- Braces an upright cheek plate that holds the pivot of a cart's rocking axle.
- Datum: pivot axis and the cheek's outer face. The deck's underside is 340 mm above the axis.
- The cheek is 25 thick, and 358 wide at 160 above the axis, where the main beams begin to hold it.
- When the wheels hit an edge, the axle pushes the cheek outward with 46 kN at axis height.
- A steering cylinder of 95 mm diameter lies across the cart, its centre 55 out from the cheek and level with the axis. It swings ±2° with the axle.
- A pin keeper covers ±60 either side of the middle. The braces stand at ±80.
- A weld bead runs along the corner of cheek and deck.
- Two on each of two cheeks: 160 a year.

Alone, the cheek is a 25 mm plate bent the weak way. At the beams' lower edge, 46 kN x 160 mm gives 7.4 kN m, or about 197 MPa, and it bends far. Two gussets of 20 mm plate, each 49 mm deep at that height, make the section more than six times as stiff. Their own edge then sees about 133 MPa, so they are S355.

The shape follows the moment: 100 mm wide at the deck and 10 mm at the foot. The foot ends 40 mm above the axis, because the cylinder lies below it. From the cylinder's centre to the nearest corner is 60 mm, which leaves 12 mm, and the swing uses about 3 of them.

The blunt foot and a 20 mm nose at the deck avoid thin tips that would burn away in welding. The inner corner is cut off by 15 mm to clear the weld bead. It is one laser-cut outline, without bends.

The model, in CadQuery:

```python
"""Rocker gusset."""

import cadquery as cq

DECK_T = 10
DECK_Z = 650
UNDER = DECK_Z - DECK_T
AXLE_Z = 300
BRACE_T = 20
BRACE_L = 100
BRACE_TOE = (10, 40)
BRACE_SNIPE = 15

top = UNDER - AXLE_Z

# its upper corner is sniped to clear the cheek's weld
result = (
    cq.Workplane("XY")
    .polyline([
        (0, BRACE_TOE[1]),
        BRACE_TOE,
        (BRACE_L, top - BRACE_T),
        (BRACE_L, top),
        (BRACE_SNIPE, top),
        (0, top - BRACE_SNIPE),
    ])
    .close()
    .extrude(BRACE_T / 2, both=True)
)
```
